A toy robot's left forearm is a cannon, made as two halves that meet on the arm's middle plane. Design the outer half. Heights are below the elbow's axis.

- Elbow: the upper arm ends in a round tongue 17.4 mm across, whose outer face lies 7.3 mm from the middle plane, with a 5.95 mm eye. The forearm bends 70 degrees forward from straight.
- Stops: a tooth under the tongue, 2.4 mm thick and reaching 11.5 mm down, and the upper arm's underside, 8 mm above the axis and 13 mm forward.
- A forced arm puts 0.2 N·m on the stops, shared by both halves.
- Muzzle: 41 mm across, seated 78.5 mm down, with a spigot 37.7 mm across and 1.4 mm deep.
- Coloured trims: slots 13 mm wide in front (21.5 to 49.5 mm), 8 mm outside (21.5 to 51.5) and 10 mm behind (20.5 to 56.5).
- White; 100,000 a year.

ABS in white, moulded with 1.5 mm walls, gives the colour and the barrel's shape in one shot. The half is drawn straight outward, so the front and back trim slots are split by the seam and only the outer one is whole.

A cheek covers the tongue, and a 5.5 mm post grows from it through the tongue's eye. The post is also the boss for the screw that closes the elbow. A second boss, 56.5 mm down, takes the screw that closes the barrel just above its narrow waist.

When the arm is straight, the tooth bears on a rib just inside the top. There 0.2 N·m at 10.3 mm is 19 N, half of it on this piece. A window behind the rib lets the tooth swing out as the elbow bends. At 70 degrees the front of the top edge lands on the upper arm, and another rib backs that wall.

The rim carries a small tongue that keys into the other half.

CAD program (CadQuery, mm):

```python
"""Cannon outer.

x points outward, y to the back and z up. The elbow's axis lies at z = -44.5, and the arm's middle plane at x = 17.3.
"""

import math
import cadquery as cq


def sin(angle):
    return math.sin(math.radians(angle))


def cos(angle):
    return math.cos(math.radians(angle))


def tan(angle):
    return math.tan(math.radians(angle))


def sign(value):
    return math.copysign(1, value)


def rectangle(a0, a1, b0, b1, radius=0):
    return [(a0, b0, radius), (a1, b0, radius), (a1, b1, radius), (a0, b1, radius)]


def both_sides(half):
    """An outline that is symmetric about a = 0, from its one side."""
    return [*half, *((-p[0], *p[1:]) for p in reversed(half) if p[0])]


THIN_WALL = 1.5  # the shell's wall
CORE_DRAFT = 0.8  # bosses, ribs and bores
SEAM = 0.1  # each half stops this short of the middle, so that the bosses bear
LIP, LIP_HEIGHT, LIP_PLAY = 0.7, 0.5, 0.06  # the step in a rim: how far inside the skin it lies, its height and its clearance
SCREW = 2.6
PILOT, PILOT_DEPTH = 0.79, 8.4  # a pilot hole's size and greatest depth, in screw diameters
BOSS = 5.5  # a screw's boss
FAR = 70  # features that end in a wall are drawn this long
ARM_X = 17.3
ELBOW = (0, -44.5)
ELBOW_D = 17.4
ELBOW_TONGUE = 7.3
ELBOW_HALF = 14.5
ELBOW_TOOTH = (2.4, 5, 11.5)  # stops the straight arm: thickness, half width and reach
ELBOW_SCREW_X = ARM_X + 1
FOREARM_TOP = -53.8
CANNON = [(12.3, FOREARM_TOP), (12.5, -57), (15.3, -58.8), (16, -61.5), (20.3, -79, 45), (18.3, -96), (17.9, -96.4), (14.3, -107), (14.1, -108.6),
          (15.2, -109.6), (20.5, -123)]  # (radius, z)
CANNON_SCREW, CANNON_LINE_Z = (0, -101, ARM_X + 3), -88
CANNON_TRIMS = {"front": (-66, -94, 13), "outer": (-66, -96, 8), "back": (-65, -101, 10)}  # (top, bottom, width)

# planes for turned profiles: local x is the radius, local y runs along the axis
BARREL_PLANE = cq.Plane(origin=(ARM_X, 0, 0), xDir=(-1, 0, 0), normal=(0, 1, 0))


def cross_plane(at):
    """The plane for a profile turned about the axis along x through (y, z)."""
    return cq.Plane(origin=(0, at[0], at[1]), xDir=(0, 1, 0), normal=(0, 0, -1))


def side_normals(points):
    sides = list(zip(points, [*points[1:], points[0]]))
    turn = sign(sum(p[0] * q[1] - q[0] * p[1] for p, q in sides))
    return [cq.Vector(q[1] - p[1], p[0] - q[0], 0).normalized() * turn for p, q in sides]


def grown(points, by):
    """An outline of corners (a, b, radius) with its sides moved outward, all alike or each by its own amount."""
    normals, out = side_normals(points), []
    by = by if isinstance(by, list) else [by] * len(points)
    for k, (a, b, *radius) in enumerate(points):
        before, after, mean = normals[k - 1], normals[k], (by[k - 1] + by[k]) / 2
        fold = after - before
        slip = (by[k] - by[k - 1]) / max(fold.Length ** 2, 0.2)
        move = (before + after) * (mean / (1 + before.dot(after))) + fold * slip
        convex = sign(after.dot(cq.Vector(a - points[k - 1][0], b - points[k - 1][1], 0)))
        out.append((a + move.x, b + move.y, max(radius[0] + convex * mean, 0.3) if radius and radius[0] else 0))
    return out


def outline(plane, points):
    """A closed wire round corners (a, b, radius) on a plane."""
    flat, marks = [cq.Vector(p[0], p[1], 0) for p in points], []
    for k, corner in enumerate(flat):
        back, on = flat[k - 1] - corner, flat[(k + 1) % len(flat)] - corner
        if len(points[k]) < 3 or not points[k][2]:
            marks.append([corner])
            continue
        half = math.degrees(back.getAngle(on)) / 2
        shares = [0.49 if len(p) > 2 and p[2] else 0.9 for p in (points[k - 1], points[(k + 1) % len(flat)])]
        setback = min(points[k][2] / tan(half), shares[0] * back.Length, shares[1] * on.Length)
        middle = (back.normalized() + on.normalized()).normalized() * (setback * (1 - sin(half)) / cos(half))
        marks.append([corner + back.normalized() * setback, corner + middle, corner + on.normalized() * setback])
    wire = cq.Workplane(plane).moveTo(marks[0][0].x, marks[0][0].y)
    for k, mark in enumerate(marks):
        if k:
            wire = wire.lineTo(mark[0].x, mark[0].y)
        if len(mark) == 3:
            wire = wire.threePointArc((mark[1].x, mark[1].y), (mark[2].x, mark[2].y))
    return wire.close()


def prism(points, start, end, draft, t=0):
    """An outline extruded along x from start to end, narrowing by the draft; t draws its sides and its end in."""
    end -= t
    wires = [outline(cq.Plane(origin=(level, 0, 0), xDir=(0, 1, 0), normal=(1, 0, 0)),
                     grown(points, -t - abs(level - start) * tan(draft))).val() for level in (start, end)]
    return cq.Workplane(obj=cq.Solid.makeLoft(wires, True))


def drum(plane, profile, t=0):
    """A full round body under a profile of corners (radius, level, rounding), drawn in by t."""
    closed = [(0, profile[0][1]), *profile, (0, profile[-1][1])]
    return outline(plane, grown(closed, [-t] * (len(closed) - 1) + [0])).revolve(360, (0, 0, 0), (0, 1, 0))


def rod(at, d, start, end, draft=0):
    """A round pin or hole of diameter d at its start, narrowing by the draft."""
    return drum(cross_plane(at), [(d / 2, start), (d / 2 - abs(end - start) * tan(draft), end)])


def pilot(site):
    """The tapered hole that a tapping screw cuts its thread in, from a site (y, z, x)."""
    return rod(site, PILOT * SCREW + 0.06, site[2] - 0.5, site[2] + PILOT_DEPTH * SCREW, 0.6)


def screw_boss(site):
    """A boss with its pilot hole, from a site (y, z, x) toward the wall."""
    return rod(site, BOSS, site[2], site[2] + FAR, -CORE_DRAFT).cut(pilot(site))


def rib(a0, a1, b0, b1, start):
    """A rib with its free edge at start, thickening toward the wall."""
    return prism(rectangle(a0, a1, b0, b1), start, start + FAR, -CORE_DRAFT)


def notch(points, seam, end):
    """A gap in a half shell's rim, which the core forms."""
    return prism(points, seam - 3, end, 1)


def cannon_skin(t):
    """The outer half's body with its elbow cheek, drawn in by t."""
    barrel = drum(BARREL_PLANE, [(CANNON[0][0], FOREARM_TOP + 3), *(p for p in CANNON[1:-1] if not t or p[1] != -96.4), (22.9, -129)], t)
    ends = prism(rectangle(-30, 30, CANNON[-1][1] - 3 * t - 0.04, FOREARM_TOP), ARM_X - 3, ARM_X + 30, CORE_DRAFT, t)
    cheek = prism(both_sides([(ELBOW_D / 2 + 0.2, FOREARM_TOP - 5), (ELBOW_D / 2 + 0.2, ELBOW[1] + ELBOW_D / 2 + 0.2, 8.7)]), ARM_X - 3.3,
                  ARM_X + ELBOW_HALF - 2.2, 1, t)
    cap = drum(cross_plane(ELBOW), [(7.9, ARM_X + 5), (7.7, ARM_X + ELBOW_HALF - 1), (6.7, ARM_X + ELBOW_HALF), (4.6, ARM_X + ELBOW_HALF),
                                    (4.1, ARM_X + ELBOW_HALF - 0.6)], t)
    return barrel.intersect(ends).union(cheek).union(cap)


def trim_window(name, grow=0.06):
    """The opening for a trim, turned from the cannon's outer side to where it sits."""
    top, bottom, width = CANNON_TRIMS[name]
    return (
        cq.Workplane("XY", origin=(ARM_X + 20, 0, (top + bottom) / 2))
        .box(20, width + 2 * grow, top - bottom + 2 * grow)
        .edges("|X")
        .fillet(0.48 * width + grow)
        .rotate((ARM_X, 0, 0), (ARM_X, 0, 1), {"outer": 0, "back": 90, "front": -90}[name])
    )


def rim_section(t):
    """The rim's plane within the skin, at a depth under it."""
    plane = cq.Face.makePlane(400, 400, (ARM_X + SEAM, 0, 0), (1, 0, 0))
    return cq.Compound.makeCompound(cannon_skin(t).val().intersect(plane).Faces())


# the forearm half with its side of the elbow: the post and the ribs behind its two stops
tooth, wide, _ = ELBOW_TOOTH
fittings = [
    screw_boss((*ELBOW, ELBOW_SCREW_X)),
    screw_boss(CANNON_SCREW),
    rib(-8, -tooth / 2 - 0.05, FOREARM_TOP - 1.8, FOREARM_TOP - 0.2, ARM_X + SEAM),
    rib(-9, -7.4, FOREARM_TOP - 7, FOREARM_TOP - 0.5, ARM_X + SEAM),
]
window = notch(rectangle(0, 8.4, FOREARM_TOP - 3, FOREARM_TOP + 1), ARM_X, ARM_X + wide + 0.4)
gap = notch(rectangle(-12, 12, FOREARM_TOP + 0.02, -30), ARM_X, ARM_X + ELBOW_TONGUE + 0.03)
behind = cq.Workplane("YZ", origin=(ARM_X + SEAM, 0, 0)).rect(900, 900).extrude(-900)

room = cannon_skin(THIN_WALL).union(gap).union(window).union(behind)
for fitting in fittings:
    room = room.cut(fitting)
part = cannon_skin(0).cut(room)

for name in CANNON_TRIMS:
    part = part.cut(trim_window(name))

# the groove round the barrel
z = CANNON_LINE_Z
groove = (
    cq.Workplane(BARREL_PLANE)
    .polyline([(18.9, z - 0.25), (22, z - 0.6), (22, z + 0.6), (18.9, z + 0.25)])
    .close()
    .revolve(360, (0, 0, 0), (0, 1, 0))
)
part = part.cut(groove)

# the stepped rim's tongue, which stops at the rim's gaps
rim = cq.Compound.makeCompound(part.faces("<X").vals())
band = rim_section(LIP + LIP_PLAY).cut(rim_section(THIN_WALL - 0.04)).intersect(rim)
for face in band.Faces():
    if face.Area() > 1:
        part = part.union(cq.Workplane(obj=cq.Solid.extrudeLinear(face, cq.Vector(-2 * SEAM - LIP_HEIGHT, 0, 0))))

result = part
```
